This housing covers a winch's ratchet and carries the pawl that holds the load. Heights are from the frame's wall; distances are from the crank shaft toward the drum's axle.

- Rides on the turning drive nut through a bush, 50.8 mm outside, at heights 38.2 to 60.4. A ring on the nut at 61.2 limits it.
- Pawl pivot at 42 mm: a 12.64 mm spacer from height 15.9 to 38.9, with a 3/8 in screw through it. Pawl and spring use it up to 32.9.
- A 14.2 mm stand-off at 81 mm, 30.8 mm high, must keep the housing from turning, yet let it move 3.7 mm toward the wall as the brake wears.
- Encloses a 61 mm ratchet at 17.6 to 27.3. A 2 mm cover closes the wall side.
- Peak loads: 1.9 kN from the pawl, 680 N at the stand-off.
- Rain; 3,000 a year.

A hollow body with a boss and an arm would take many welded pieces. As a sand casting in iron it is one, with 5 mm walls and 2° draft. A core forms the inside.

The outline is a teardrop: round over the ratchet, then narrowing to an arm that ends 99 mm from the shaft. The arm's slot is 15.5 mm wide at its narrowest, so it slides freely on the 14.2 mm stand-off. The foot round the slot is milled to 3.7 mm from the wall, which gives the wear travel.

The boss is bored 50.8 mm for the bush and ends at height 60.4, 0.8 mm under the nut's ring.

The pawl pushes well below the spacer's root. A bored socket, 12.7 mm wide and 6 mm deep, therefore holds the spacer's end, so its screw doesn't take the tilt alone. A 5.5 mm deep rebate takes the cover. An arrow cast on the top shows which way raises.

The part in build123d (millimetres):

```python
"""Brake housing. z = 0 is its open back, 10.4 mm from the frame's wall; the shaft is the z axis, and the drum's axle lies toward -x."""

from math import asin, cos, degrees, radians, sin, tan
from build123d import *

BOLT_HOLE = 10
WALL = 5
SPACER_L, GUARD_T = 82.2, 1
INNER_X = (SPACER_L + GUARD_T) / 2
OUTER_X = INNER_X + WALL
DISC_T = 2
WEAR = 2 * DISC_T + 0.5  # as the brake wears, the nut can close by a little more than the whole thickness of its two friction discs
HOUSING_X, HOUSING_R, HOUSING_H, HOUSING_WALL, DRAFT = 57, 44.5, 33, 5, 2
NOSE_AT, NOSE_R, TIP_AT, TIP_R, LEVER_H, FOOT_H, FOOT_L = 36, 30, 84.5, 14.5, 17, 8.5, 6
SLOT_AT, SLOT_W, SLOT_L, BOSS_R, BOSS_H = 81.5, 15.5, 6, 30, 50
ARROW_R, ARROW_FROM, ARROW_TO, ARROW_H = 36, 112, 78, 0.8  # cast on: the way to raise
HOUSING_BORE = 2 * IN
STOCK = 2
GATE_H = 7
GATE_FLAT = 1
ROOM_R = 39.5
ROOM_NOSE_R = 24
REBATE = 5.5
REBATE_W = 1.2
HUB_RING_GAP = 0.8
SOLE_X = OUTER_X + WEAR - HUB_RING_GAP  # the foot is milled short of the wall, so that the housing can follow the nut
PAWL_AT = 42
PAWL_ROOM = 17
PAWL_BOSS_R = 9
PAWL_SOCKET_D = IN / 2
PAWL_SOCKET = 6
UP = (Align.CENTER, Align.CENTER, Align.MIN)


def polar(r, angle):
    return r * cos(radians(angle)), r * sin(radians(angle))


def teardrop(big, at, small):
    """The outline round a circle at the origin and a smaller one at x = -at."""
    flank = 90 + degrees(asin((big - small) / at))
    (ax, ay), (bx, by) = polar(big, flank), polar(small, flank)
    with BuildSketch() as outline:
        with BuildLine():
            ThreePointArc((ax, -ay), (big, 0), (ax, ay))
            Line((ax, ay), (bx - at, by))
            ThreePointArc((bx - at, by), (-at - small, 0), (bx - at, -by))
            Line((bx - at, -by), (ax, -ay))
        make_face()
    return outline.sketch


def drafted(outline, height, draft=DRAFT):
    """Draws in by the draft on its way up or down from z = 0."""
    return Solid.extrude_taper(outline.face(), (0, 0, height), draft)


def housing_room():
    """What the core leaves for ratchet, pawl and hub, less the stock that is machined."""
    roof = HOUSING_H - HOUSING_WALL
    with BuildPart() as room:
        add(drafted(teardrop(ROOM_R, NOSE_AT, ROOM_NOSE_R), roof))
        with Locations((-PAWL_AT, 0, REBATE + PAWL_ROOM - STOCK)):
            Cone(PAWL_BOSS_R, PAWL_BOSS_R + 2, roof, align=UP, mode=Mode.SUBTRACT)
        fillet(room.edges().group_by(Axis.Z)[-1], 2.5)
        Cone(HOUSING_BORE / 2 - STOCK + 2, HOUSING_BORE / 2 - STOCK - 1, BOSS_H + 15, align=UP)
    return room.part


def housing_outside():
    """The body, its slotted lever and the boss, as they are cast."""
    boss = BOSS_H + STOCK - HOUSING_H
    with BuildPart() as step:  # the top of the body falls to the lever in an S
        Box(6 * HOUSING_R, 4 * HOUSING_R, LEVER_H, align=UP)
        add(drafted(teardrop(HOUSING_R + 5, NOSE_AT, NOSE_R), HOUSING_H - LEVER_H, 8).moved(Pos(0, 0, LEVER_H)))
        fillet(step.faces().filter_by(Plane.XY).sort_by(Axis.Z)[1].inner_wires()[0].edges(), 4)
        fillet(step.edges().group_by(Axis.Z)[-1], 6)
    with BuildSketch() as slot:  # takes the stand-off, which keeps the housing from turning
        with Locations((-SLOT_AT, 0)):
            SlotCenterToCenter(SLOT_L, SLOT_W)
    with BuildPart() as foot:
        Box(6 * HOUSING_R, 4 * HOUSING_R, 1, align=UP)
        with BuildSketch(mode=Mode.PRIVATE) as sole:
            with Locations((FOOT_L / 2 - TIP_AT, 0)):
                SlotCenterToCenter(FOOT_L, 2 * TIP_R - 0.2)
        add(drafted(sole.sketch, -FOOT_H))
        fillet(foot.faces().filter_by(Plane.XY).sort_by(Axis.Z)[1].inner_wires()[0].edges(), 2)
        fillet(foot.edges().group_by(Axis.Z)[0], 2)
        add(drafted(teardrop(HOUSING_R, TIP_AT, TIP_R), -FOOT_H - 1), mode=Mode.INTERSECT)
    with BuildPart() as casting:
        add(drafted(teardrop(HOUSING_R, TIP_AT, TIP_R), HOUSING_H + 1))
        add(step.part, mode=Mode.INTERSECT)
        sides = casting.faces().filter_by(lambda f: abs(f.normal_at().Z - sin(radians(DRAFT))) < 0.001)
        fillet(sides.edges().filter_by(lambda e: e.bounding_box().min.Z > 1), 3.5)
        with Locations((0, 0, HOUSING_H)):
            Cone(BOSS_R, BOSS_R - boss * tan(radians(DRAFT)), boss, align=UP)
        fillet(casting.faces().filter_by(Plane.XY).sort_by(Axis.Z)[-2].inner_wires()[0].edges(), 3)
        add(foot.part)
        add([drafted(slot.sketch, LEVER_H + 5, -4), drafted(slot.sketch, -FOOT_H, -DRAFT)], mode=Mode.SUBTRACT)
        with BuildSketch(Plane.XY.offset(HOUSING_H)):
            SlotArc(CenterArc((0, 0), ARROW_R, ARROW_TO, ARROW_FROM - ARROW_TO), 2.5)
            Polygon(polar(ARROW_R, ARROW_TO - 8), polar(ARROW_R + 2.8, ARROW_TO + 3), polar(ARROW_R - 2.8, ARROW_TO + 3), align=None)
        extrude(amount=ARROW_H)
    return casting.part


def cover_outline(play=0):
    return teardrop(ROOM_R + REBATE_W - play, NOSE_AT, ROOM_NOSE_R + REBATE_W - play)


with BuildPart() as housing:
    add(housing_outside())
    add(housing_room(), mode=Mode.SUBTRACT)
    with Locations((HOUSING_R - GATE_FLAT, 0)):  # where the gate is milled off
        Box(10, HOUSING_R, GATE_H + 1, align=(Align.MIN, Align.CENTER, Align.MIN), mode=Mode.SUBTRACT)
    split(bisect_by=Plane.XY.offset(BOSS_H), keep=Keep.BOTTOM)
    split(bisect_by=Plane.XY.offset(SOLE_X - HOUSING_X))
    extrude(cover_outline(), REBATE, mode=Mode.SUBTRACT)
    Hole(HOUSING_BORE / 2)
    with Locations((-PAWL_AT, 0)):
        Cylinder(PAWL_BOSS_R + 2, REBATE + PAWL_ROOM, align=UP, mode=Mode.SUBTRACT)
        Cylinder(PAWL_SOCKET_D / 2, REBATE + PAWL_ROOM + PAWL_SOCKET, align=UP, mode=Mode.SUBTRACT)
        Hole(BOLT_HOLE / 2)

result = housing.part
```
